The pump head's body keeps a potted mains stator dry round a wet rotor and carries the rest. 100,000 a year, in 30 °C water, sometimes run dry.

Datum: canister's top edge, body centre; x right, y back, z up, mm.
- Lid: inside 55×30, edge at z 35.5.
- Canister: bore 52.8×27.8; side windows 4.6 wide, from z −4 down; front notch 18.5 wide at x −14, its round bottom centred at z −4.5.
- Rotor axis x −12.5: magnet ø12, z 6–22; ribbed bush ø7, z 24–30; impeller ø20, z −7.5 to −1.
- Cover: plug ø21.7, ring 19.5×1.5 at z −10.7; two 60° lugs to radius 12.8, z −15.6 to −14, locked by 25°.
- Core: 42×18.8 from x −19.5, z 7.3–20.7; coils to z 25.
- Flow valve: axis forward at x −14, z −4.5; sleeve ø14.9 with two 110° windows, ring 12.5×1.5, 30° spoke swinging 90°, y −18.1 to −16.1, out to a dial of bore ø18.4 round the socket.
- Nozzle: plug ø15.8, y −21.4 to −18.3, bonded into the socket's mouth; it keeps the valve in.
- Cups: x ±20, z −5.5, y 21; studs ø4.4, heads ø6.5.

One moulding separates wet from dry, so there is no joint round the rotor that could leak into the stator. Flame-retardant ABS suits potted mains parts and bonds well to a lid.

The rotor well is closed at the top. Its 1.0 mm wall keeps the magnetic gap small, and its drafted bore clears the magnet by 0.34 to 0.57 mm. Ribs round the well carry the core and centre it with 0.1 mm of play.

One core forms the stator room and the opposite side of the mould the pump chamber. Front and rear slides form the outside, so the bayonet slots open sideways.

The spigot follows the canister's taper, and two legs run 18 mm down to limit tilt. A 0.5 mm barb on each side snaps into a window.

The outlet socket has two 110° windows in its floor. A 120° cut-out in its rim gives the 30° spoke its 90° swing and two stops. The cups hang in keyholes 4 mm wide, in ears 3 mm thick.

CAD program (CadQuery, mm):

```python
"""Motor housing."""

import cadquery as cq
from math import cos, radians, sin, sqrt, tan

WIDTH, DEPTH, SIDE_R, CORNER_R = 56, 31, 40, 3
HOUSING_H = 35.5
WALL, RIB_T, DRAFT, PLAY, RUN = 1.6, 1.1, 0.8, 0.15, 0.2
MARK_DRAFT = 30  # flanks of the label panel and the flow scale
LEAD_IN = 0.4
HEAD_CATCH = (4, 0.5, 20)
HEAD_CATCH_Z, CATCH_ROOT, CATCH_LAND = -4, 0.5, 0.3
LID_OVER = 0.8
TONGUE_IN = 0.6
TONGUE_H = 2.5
PANEL_W, PANEL_Z, PANEL_ARC_R, PANEL_DEPTH = 45.5, (3, 31.5), 17, 0.3
SEAM_Z, SEAM_W = 34.2, 0.8
WEDGE_R, WEDGE_ANGLES, WEDGE_TIP, WEDGE_DEPTH = (12, 13.8), (67, 88), 0.5, 0.3
SPIGOT_H, CUP_X, CUP_Z = 10.5, 20, -5.5
GUIDE_H, GUIDE_W, GUIDE_PROUD, SPIGOT_CHAMFER = 18, (7, 14), 0.1, 0.8  # legs that keep the canister from tilting, left and right
CHAMBER_R = 10.9
SEAT_R = 13
SEAT_Z = -14
BAYONET_AT = 75
POST_ANGLE = 22
LEDGE_ANGLE = 22
BAYONET_PLAY = 0.1
WELL_R, WELL_H, WELL_WALL = 6.65, 25, 1
NEST_T, NEST_H, NEST_PLAY, NEST_DRAFT = 1.2, 4, 0.1, 5  # ribs that centre the core round the well
EAR_W, EAR_T, EAR_Y, KEYHOLE_L, KEYHOLE_W = 10, 3, 21, 5.5, 4
OUTLET_X, OUTLET_Z = -14, -4.5
PORT_T, PORT_R, PORT_H, PORT_ANGLE = 1.2, (1.1, 5.4), 7.8, 110  # wider than the dial turns, so the least flow is not nil
SOCKET_R, SOCKET_BORE_R, SOCKET_MOUTH_R, SOCKET_L, SOCKET_FLOOR = 9.1, 7.6, 7.9, 9.3, 1.1
DIAL_R = 11
DIAL_Z = 4
DIAL_TURN = 90
SPOKE_ANGLE = 30
COLLAR_IN = 0.2
BORE_DRAFT = 0.6
MAGNET_Z = 14
SHEETS = 22
SHEET_T = 0.61
LEG_Y = 6.65
LEG_W = 5.5
YOKE_X = 17
POLE_L = 7
SHAFT_L = 45
SHAFT_Z = -16
BUSH_FLOOR = 1
BUSH_SEAT_D = 6.5
LUG_ANGLE = 60
STUD_HEAD_D = 6.5
SLOPE = tan(radians(DRAFT))
SPIGOT_R = DEPTH / 2 - WALL - PLAY
ROTOR_X = DEPTH / 2 - WIDTH / 2  # the centre of the spigot's left end
EAR_FOOT = CUP_Z - KEYHOLE_L - EAR_W / 2
OUTLET = (OUTLET_X, -CHAMBER_R - PORT_T, OUTLET_Z)
FACE_Z = DEPTH / 2 - CHAMBER_R - PORT_T  # the housing's front, along the outlet
CUTOUT_Z = DIAL_Z - RUN
SPOKE_FROM = 270 - SPOKE_ANGLE / 2
STACK_H = SHEETS * SHEET_T
STACK_Z = MAGNET_Z - STACK_H / 2
CORE_X, CORE_W = (ROTOR_X - POLE_L, YOKE_X + LEG_W), 2 * LEG_Y + LEG_W
BUSH_TOP = SHAFT_Z + SHAFT_L + BUSH_FLOOR


def level(z):
    return cq.Workplane(origin=(0, 0, z))


def rotor(z):
    """A level centred on the rotor."""
    return cq.Workplane(origin=(ROTOR_X, 0, z))


def outlet(z):
    """A plane across the outlet, z along its axis toward the front."""
    return cq.Workplane("XZ", origin=(OUTLET[0], OUTLET[1] - z, OUTLET[2]))


def polar(r, angle):
    return r * cos(radians(angle)), r * sin(radians(angle))


def plan(z, inset):
    """The body's outline at height z, moved in by inset."""
    side_r, y = SIDE_R - CORNER_R, DEPTH / 2 - CORNER_R
    x = sqrt(side_r**2 - y**2) + WIDTH / 2 - SIDE_R
    return (
        level(z)
        .moveTo(-x, -y)
        .lineTo(x, -y)
        .threePointArc((WIDTH / 2 - CORNER_R, 0), (x, y))
        .lineTo(-x, y)
        .threePointArc((CORNER_R - WIDTH / 2, 0), (-x, -y))
        .close()
        .offset2D(CORNER_R - inset)
    )


def sectors(plane, radii, starts, angle):
    """Parts of a ring, each anticlockwise from its start."""
    inner, outer = radii
    for start in starts:
        middle, end = start + angle / 2, start + angle
        plane = (
            plane.moveTo(*polar(inner, start))
            .lineTo(*polar(outer, start))
            .threePointArc(polar(outer, middle), polar(outer, end))
            .lineTo(*polar(inner, end))
            .threePointArc(polar(inner, middle), polar(inner, start))
            .close()
        )
    return plane


def ports():
    """The two windows of the flow valve, alike in socket and regulator."""
    windows = sectors(outlet(0), PORT_R, [side - PORT_ANGLE / 2 for side in (0, 180)], PORT_ANGLE).extrude(-PORT_R[1])
    return windows.intersect(outlet(0).rect(2 * SOCKET_R, PORT_H).extrude(-PORT_R[1]))


def catch(length, depth, ramp):
    """A barb in a wall that begins at y = 0, under a window's edge at z = 0. It has a ramp each way."""
    run = 1 / tan(radians(ramp))
    crest, foot = -depth * run, -(2 * depth + CATCH_ROOT) * run - CATCH_LAND
    return (
        cq.Workplane("YZ")
        .polyline([(-CATCH_ROOT, foot), (depth, crest - CATCH_LAND), (depth, crest), (-CATCH_ROOT, CATCH_ROOT * run)])
        .close()
        .extrude(length / 2, both=True)
    )


def stator_room():
    """The dry room of the housing, round the well and the ribs that carry and centre the core."""
    top = HOUSING_H + TONGUE_H
    room = plan(top, WALL).extrude(WALL - top, taper=DRAFT).faces("<Z").edges().fillet(WALL / 4)
    rib_h = STACK_Z + NEST_H - WALL
    ribs = (
        level(WALL)
        .pushPoints([(ROTOR_X, 0), (YOKE_X + LEG_W / 2, 0)])
        .rect(NEST_T, DEPTH)
        .extrude(rib_h, taper=BORE_DRAFT)
        .pushPoints([(CORE_X[0] - LEG_W / 2, -LEG_Y), (CORE_X[0] - LEG_W / 2, LEG_Y), (CORE_X[1] + LEG_W / 4, 0)])
        .rect(1.5 * LEG_W, NEST_T)
        .extrude(rib_h, taper=BORE_DRAFT)
    )
    margin = NEST_PLAY + NEST_H * tan(radians(NEST_DRAFT))
    nest = (
        level(STACK_Z + NEST_H)
        .moveTo(sum(CORE_X) / 2, 0)
        .rect(CORE_X[1] - CORE_X[0] + 2 * margin, CORE_W + 2 * margin)
        .extrude(-NEST_H, taper=NEST_DRAFT)
    )
    well = rotor(WALL).circle(WELL_R + WELL_WALL - WALL * SLOPE).extrude(WELL_H + RIB_T - WALL, taper=DRAFT)
    bush = rotor(WELL_H).circle(BUSH_SEAT_D / 2 + RIB_T).extrude(BUSH_TOP + RIB_T - WELL_H, taper=DRAFT)
    socket = outlet(-PORT_T).circle(SOCKET_R).extrude(FACE_Z + PORT_T)
    return room.cut(ribs).union(nest).cut(well).cut(bush).cut(socket)


def chamber_r(z):
    return CHAMBER_R - z * SLOPE


def wet_rooms():
    """Cover seat, pump chamber, rotor well and bush seat, and the coring of the spigot beside them."""
    mouth, throat = chamber_r(SEAT_Z) + LEAD_IN, SEAT_Z + 3 * LEAD_IN
    chamber = (
        cq.Workplane("XZ", origin=(ROTOR_X, 0, 0))
        .polyline([(0, 0), (0, -GUIDE_H), (chamber_r(-GUIDE_H) + LEAD_IN, -GUIDE_H), (mouth, SEAT_Z),
                   (chamber_r(throat), throat), (CHAMBER_R, 0)])
        .close()
        .revolve()
        .edges(">Z")
        .fillet(WALL / 4)
    )
    well = rotor(0).circle(WELL_R).extrude(WELL_H, taper=DRAFT)
    bush = rotor(0).circle(BUSH_SEAT_D / 2).extrude(BUSH_TOP)
    outline = (
        cq.Sketch()
        .slot(-2 * ROTOR_X, 2 * (SPIGOT_R - WALL))
        .push([(ROTOR_X, 0)])
        .circle(SPIGOT_R, mode="s")
        .reset()
        .clean()
        .vertices("<X")
        .fillet(0.6)
    )
    coring = level(-GUIDE_H).placeSketch(outline).extrude(GUIDE_H, taper=BORE_DRAFT)
    return chamber.union(well).union(bush).union(coring)


def spigot(height, proud=0):
    """It follows the taper of the canister's bore; a chamfer leads it in."""
    r = SPIGOT_R + proud
    return (
        cq.Workplane()
        .slot2D(2 * (r - ROTOR_X), 2 * r)
        .extrude(-height, taper=BORE_DRAFT)
        .faces("<Z")
        .edges()
        .chamfer(SPIGOT_CHAMFER)
    )


def guide_legs():
    legs = (
        level(WALL - SPIGOT_H)
        .moveTo(-WIDTH / 2, 0)
        .rect(SPIGOT_R, GUIDE_W[0])
        .moveTo(WIDTH / 2, 0)
        .rect(SPIGOT_R, GUIDE_W[1])
        .extrude(-GUIDE_H, taper=DRAFT)
    )
    return legs.intersect(spigot(GUIDE_H, GUIDE_PROUD))


def cover_seat():
    """The mouth of the pump chamber, with two bayonet hooks: a ledge under each lug of the cover, and a post that stops it."""
    top, ring = SPIGOT_CHAMFER - SPIGOT_H, (CHAMBER_R, SPIGOT_R)
    start, end = BAYONET_AT - POST_ANGLE, BAYONET_AT + LEDGE_ANGLE
    hook = (
        rotor(SEAT_Z)
        .polyline([polar(CHAMBER_R, start), polar(DEPTH / 2, start), polar(DEPTH / 2, end), polar(CHAMBER_R, end)])
        .close()
        .extrude(-GUIDE_H - SEAT_Z, taper=DRAFT)
    )
    hooks = hook.union(hook.rotate((ROTOR_X, 0, 0), (ROTOR_X, 0, 1), 180))
    rim = rotor(top).circle(DEPTH / 2).extrude(SEAT_Z - top)
    lugs = sectors(rotor(SEAT_Z), ring, (BAYONET_AT, BAYONET_AT + 180), LUG_ANGLE).extrude(-WALL - BAYONET_PLAY)
    seat = rotor(top).circle(SEAT_R).extrude(-GUIDE_H - top, taper=DRAFT)
    return seat.intersect(rim.union(hooks)).cut(lugs)


def mouth_r(z):
    return SOCKET_MOUTH_R + (z - CUTOUT_Z) * SLOPE


def socket_bore():
    """The O-ring passes the wide mouth and its cut-out freely, and a cone leads it into the bore."""
    bore = (
        cq.Workplane(origin=OUTLET)
        .polyline([(0, 0), (SOCKET_BORE_R, 0), (SOCKET_BORE_R, LEAD_IN - CUTOUT_Z), (SOCKET_MOUTH_R, -CUTOUT_Z),
                   (mouth_r(SOCKET_L), -SOCKET_L), (0, -SOCKET_L)])
        .close()
        .revolve()
    )
    # the dial's spoke swings in this cut-out, and its ends are the stops
    angle = DIAL_TURN + SPOKE_ANGLE
    reach = DIAL_R / cos(radians(angle / 2))
    cutout = (
        outlet(SOCKET_L)
        .polyline([(0, 0), polar(reach, SPOKE_FROM), polar(reach, SPOKE_FROM + angle)])
        .close()
        .offset2D((SOCKET_L - CUTOUT_Z) * SLOPE, "intersection")
        .extrude(CUTOUT_Z - SOCKET_L, taper=DRAFT)
    )
    return bore.union(cutout)


def ear_gap():
    """The room in front of the ears, for the canister's collar and the heads of the studs."""
    return (
        cq.Workplane("YZ")
        .polyline([(0, 0), (0, EAR_FOOT), (EAR_Y - EAR_T - EAR_FOOT * SLOPE, EAR_FOOT), (EAR_Y - EAR_T, 0)])
        .close()
        .extrude(WIDTH / 2, both=True)
    )


def scale_wedge():
    """The mark that widens toward full flow."""
    wide, thin = WEDGE_ANGLES
    inner, outer = WEDGE_R
    outline = (
        outlet(FACE_Z)
        .moveTo(*polar(inner, thin))
        .radiusArc(polar(inner, wide), inner)
        .lineTo(*polar(outer, wide))
        .radiusArc(polar(inner + WEDGE_TIP, thin), -outer)
        .close()
        .val()
    )
    floor = outline.offset2D(-WEDGE_DEPTH * tan(radians(MARK_DRAFT)), "intersection")[0]
    return cq.Workplane(obj=cq.Solid.makeLoft([outline, floor.translate(cq.Vector(0, WEDGE_DEPTH, 0))], True))


# keyhole ears for the suction cups
ears = [(side * CUP_X, CUP_Z) for side in (1, -1)]
ear = cq.Sketch().rect(EAR_W, EAR_T - EAR_FOOT).vertices("<Y").fillet(EAR_W / 2 - 1)
keyholes = (
    cq.Workplane("XZ", origin=(0, EAR_Y, 0))
    .pushPoints([(x, z - KEYHOLE_L) for x, z in ears])
    .circle(STUD_HEAD_D / 2)
    .extrude(EAR_T)
    .pushPoints([(x, z - KEYHOLE_L / 2) for x, z in ears])
    .slot2D(KEYHOLE_L + KEYHOLE_W, KEYHOLE_W, 90)
    .extrude(EAR_T)
)
housing = (
    cq.Workplane("XZ", origin=(0, DEPTH / 2 - CORNER_R, 0))
    .pushPoints([(x, (EAR_FOOT + EAR_T) / 2) for x, _ in ears])
    .placeSketch(ear)
    .extrude(DEPTH / 2 - CORNER_R - EAR_Y, taper=DRAFT)
    .cut(ear_gap())
    .cut(keyholes)
)

# shell, seam and tongue for the lid, spigot for the canister, seat for the cover
seam = plan(SEAM_Z, -LID_OVER).extrude(SEAM_W).cut(plan(SEAM_Z, PANEL_DEPTH).extrude(SEAM_W))
housing = (
    housing.union(plan(0, 0).extrude(HOUSING_H))
    .cut(seam)
    .union(plan(HOUSING_H, TONGUE_IN).extrude(TONGUE_H, taper=DRAFT))
    .union(spigot(SPIGOT_H))
    .union(guide_legs())
    .union(cover_seat())
)
collar_catch = catch(*HEAD_CATCH).translate((0, WIDTH / 2 - WALL - RUN / 2, HEAD_CATCH_Z))
for side in (1, -1):
    housing = housing.union(collar_catch.rotate((0, 0, 0), (0, 0, 1), side * 90))

# outlet socket; its square shoulders fill the canister's notch
shoulders = (
    outlet(-PORT_R[1])
    .moveTo(0, -OUTLET_Z / 2)
    .rect(2 * SOCKET_R + PLAY, -OUTLET_Z)
    .extrude(PORT_R[1] + FACE_Z - COLLAR_IN)
)
socket = outlet(-SOCKET_FLOOR).circle(SOCKET_R).extrude(SOCKET_L + SOCKET_FLOOR, taper=DRAFT)
backing = (
    outlet(-PORT_R[1])
    .moveTo(0, -OUTLET_Z - SPIGOT_H / 2)
    .rect(2 * SOCKET_R + PLAY, SPIGOT_H)
    .extrude(PORT_R[1] - SOCKET_FLOOR, taper=DRAFT)
)
housing = housing.union(shoulders).union(socket).union(backing)

# rooms, bore and ports
housing = housing.cut(stator_room()).cut(wet_rooms()).cut(socket_bore()).cut(ports())

# label panel and flow scale
panel = (
    cq.Sketch()
    .push([(0, sum(PANEL_Z) / 2)])
    .rect(PANEL_W, PANEL_Z[1] - PANEL_Z[0])
    .reset()
    .push([(OUTLET_X, OUTLET_Z)])
    .circle(PANEL_ARC_R, mode="s")
    .reset()
    .vertices()
    .fillet(0.6)
)
label = cq.Workplane("XZ", origin=(0, -DEPTH / 2, 0)).placeSketch(panel).extrude(-PANEL_DEPTH, taper=MARK_DRAFT)
result = housing.cut(label).cut(scale_wedge())
```
